Stock on its way into a saw leans on an upright free-turning roller, and this is the fixed spindle inside it. Measure from its lower end, which is flush with the underside of a 50 mm square tube. It is fixed for good in 35.2 mm holes in that tube's top and bottom walls, and a flat plate lies beneath, so nothing may protrude. Two 6006 bearings (30 mm bore, 13 mm wide, inner ring 38 mm outside) slide on from above. The lower one rests 67 mm up, and the upper one's top is 309 mm up. A 9 mm thick cap is fixed to the top by an M10 × 30 screw and must stay 0.5 mm clear of the upper bearing. The side load is 500 N, up to 313 mm up. 450 a year.

Bending at the lower bearing's seat decides the strength: 500 N × 246 mm = 123 Nm, which on a 30 mm section is 46 MPa. S355 takes that easily and welds well.

The foot is 35 mm thick up to 67 mm, where it steps down to the first journal. That shoulder carries the lower bearing and touches only its 38 mm inner ring. Each journal is 16 mm long and 29.99 mm across, a sliding fit. Between them the spindle is relieved to 29.5 mm, so the lower bearing passes easily to its place.

At 309.5 mm long, the end stands 0.5 mm over the upper bearing. The cap seats on steel and its screw can't load the balls. The M10 thread is 24 mm deep for the 21 mm of screw that enters.

A 2 mm chamfer at the foot gives the lower weld a groove, so it can lie flush. Both journals are turned in one set-up to keep them in line.

The model, in CadQuery:

```python
"""Guide spindle."""

import cadquery as cq

PLATE = 8
M10 = 10
RAIL_TOP = 680
CARRIER_Z = RAIL_TOP + PLATE
GUIDE_L = 250
SPINDLE_D = 35
SHOULDER = 67
BEARING_BORE = 30
BEARING_W = 13
SEAT_SINK, WAIST_D, JOURNAL_L, SPINDLE_CHAMFER, WELD_CHAMFER = 4, 29.5, 16, 1, 2
SPINDLE_THREAD = 24
SPINDLE_DRILL = 30
M10_CORE = 8.5
JOURNAL_D = BEARING_BORE - 0.01  # a sliding fit
END_PLAY = 0.5  # between the cap and the upper inner ring, so that the screw loads neither bearing
BEARING_Z = CARRIER_Z + SHOULDER
GUIDE_Z = BEARING_Z - SEAT_SINK
SEAT_DEPTH = SEAT_SINK + BEARING_W
TOP_BEARING_Z = GUIDE_Z + GUIDE_L - SEAT_DEPTH
CAP_Z = TOP_BEARING_Z + BEARING_W + END_PLAY
SPINDLE_L = CAP_Z - CARRIER_Z

foot, journal, waist, c = SPINDLE_D / 2, JOURNAL_D / 2, WAIST_D / 2, SPINDLE_CHAMFER
low, high = SHOULDER + JOURNAL_L, SPINDLE_L - JOURNAL_L
spindle = (
    cq.Workplane("XZ")
    .polyline([(0, 0), (foot - WELD_CHAMFER, 0), (foot, WELD_CHAMFER), (foot, SHOULDER), (journal, SHOULDER),
               (journal, low), (waist, low + c), (waist, high - c), (journal, high), (journal, SPINDLE_L - c),
               (journal - c, SPINDLE_L), (0, SPINDLE_L)])
    .close()
    .revolve(360, (0, 0), (0, 1))
    .faces(">Z").workplane()
    .cboreHole(M10_CORE, M10, SPINDLE_THREAD, SPINDLE_DRILL)
)

result = spindle
```
